This cover closes the sensor's room at the back of a spindle motor against coolant splash and chips. 3,000 a year.

Datum: the cover's seat on the housing, z = 0, minus to the rear.

- Housing: a recess 156 across and 2 deep; an O-ring groove in its floor, diameters 149.5 to 153.5; a 146 room inside; four M4 threads on a 116 circle at 45°.
- Shaft collar, turning at 10,000 rpm: a 40 hub that ends at z = -11, and a skirt of 50 bore and 53 outside, whose edge is at z = -20 and floor at z = -24. Nothing may rub.
- Shaft, which stays when the collar is off: 25 across to z = -22, then 22 to its end at z = -48.
- Terminal box overhead: its underside slopes from 94 above the axis at z = -12.5 to 74 at z = -32.5, and runs on level. The cover must come out rearward beneath it, with the collar off.

A thin round shell with bosses, 3,000 times a year, suits pressure die casting in A380, with walls of about 3 mm. The rim's inside widens from 145.9 at z = -3 to 146.3 at the seat, so that the casting leaves the die's core. Narrowed to 145.5 there, it would have an undercut of 0.2 a side, which would lock the casting on the core.

From the 155.9 spigot the outside tapers to 132 at z = -14.5. The spigot's edge stands 78 above the axis, but the box's level underside only 74. To come out, the cover is drawn back, lowered about 6 and passed beneath.

The seat is 4.4 wide, from 146.3 to the spigot's chamfer at 155.1, enough to cover the O-ring groove. Seat, spigot and bore are turned in one chucking, so the bore sits true round the shaft.

The 40.8 bore leaves 0.4 round the collar's hub over 11 mm. Outside, a 48 lip rises 4, the last 3 of it inside the collar's skirt, with 1 mm of gap. Liquid running down the cover meets this dam before it reaches the bore.

The four M4 heads are sunk in pockets above 10 mm of boss, which leave room for a sealing ring under each.

The part in build123d (millimetres):

```python
"""Rear cover."""

import math
from build123d import *

LABYRINTH_GAP = 0.4
COLLAR_HUB_D = 40
COVER_D, COVER_SINK, COVER_RIM_D, COVER_RIM_H = 156, 2, 132, 14.5
COVER_FLAT_D, COVER_H, COVER_WALL, COVER_HUB_L, COVER_LEAD = 64, 19, 3, 7, 0.8
COVER_LIP_D, COVER_LIP_H = 48, 4  # a dam round the bore, under the collar's skirt
COVER_PCD, COVER_BOSS_D, COVER_HOLE, COVER_CBORE, COVER_GRIP = 116, 13, 4.5, 9, 10
UP, DOWN = (Align.CENTER, Align.CENTER, Align.MIN), (Align.CENTER, Align.CENTER, Align.MAX)


def tan(degrees):
    return math.tan(math.radians(degrees))


def polar(r, degrees):
    return (r * math.cos(math.radians(degrees)), r * math.sin(math.radians(degrees)))


def circle_of(pcd, count, first=0):
    return [polar(pcd / 2, first + 360 * k / count) for k in range(count)]


COVER_SCREWS = circle_of(COVER_PCD, 4, 45)


def chamfered(contour):
    """A contour with each chamfer written out as its two corners."""
    out = []
    for k, p in enumerate(contour):
        if len(p) != 3:
            out.append(p)
            continue
        for q in (contour[k - 1], contour[(k + 1) % len(contour)]):
            dr, dz = (q[0] - p[0]) / 2, q[1] - p[1]
            f = p[2] / math.hypot(dr, dz)
            out.append((p[0] + 2 * dr * f, p[1] + dz * f))
    return out


def half_section(contour):
    corners = chamfered(contour)
    with BuildSketch(Plane.XZ) as section:
        with BuildLine():
            Polyline(*[(p[0] / 2, p[1]) for p in corners], close=True)
        make_face()
        for p in corners:
            if len(p) == 4:
                fillet(section.vertices().sort_by_distance((p[0] / 2, p[1], 0))[0], p[3])
    return section.sketch


COVER_SPIGOT_D, COVER_BORE, COVER_HUB_Z, COVER_LIP_Z = COVER_D - 0.1, COLLAR_HUB_D + 2 * LABYRINTH_GAP, COVER_HUB_L - COVER_H, -COVER_H - COVER_LIP_H
COVER_OUTSIDE = [(COVER_SPIGOT_D, -COVER_SINK), (COVER_RIM_D, -COVER_RIM_H, 0, 1.5), (COVER_FLAT_D, -COVER_H), (COVER_LIP_D + 0.5, -COVER_H, 0, 0.8), (COVER_LIP_D, COVER_LIP_Z, 0, 0.5)]
COVER_INSIDE = [(COVER_BORE + 2 * COVER_WALL - 1, COVER_HUB_Z, 0, 1), (COVER_BORE + 2 * COVER_WALL, COVER_WALL - COVER_H, 0, 2),
                (COVER_RIM_D - 2.5, COVER_WALL - COVER_RIM_H, 0, 2), (COVER_SPIGOT_D - 10, -COVER_SINK - 1), (COVER_SPIGOT_D - 9.6, 0)]  # the rim widens toward the seat, to leave the die's core
COVER = [(COVER_SPIGOT_D, 0, 0.4), *COVER_OUTSIDE, (COVER_BORE, COVER_LIP_Z, COVER_LEAD), (COVER_BORE, COVER_HUB_Z), *COVER_INSIDE]
contour = COVER
stock = 0

with BuildPart() as body:
    revolve(half_section(contour), Axis.Z)
    with Locations(*[(x, y, 1 - COVER_RIM_H) for x, y in COVER_SCREWS]):
        Cone(COVER_BOSS_D / 2 + 0.2, COVER_BOSS_D / 2 - 0.5, COVER_RIM_H - 1 + stock, align=UP)
    with Locations(*[(x, y, -COVER_GRIP) for x, y in COVER_SCREWS]):
        Cone(COVER_CBORE / 2 + 0.5, COVER_CBORE / 2, COVER_H - COVER_GRIP, align=DOWN, mode=Mode.SUBTRACT)
        Cone(COVER_HOLE / 2, COVER_HOLE / 2 + (COVER_GRIP + stock) * tan(3), COVER_GRIP + stock, align=UP, mode=Mode.SUBTRACT)  # cored screw holes

result = body.part
```
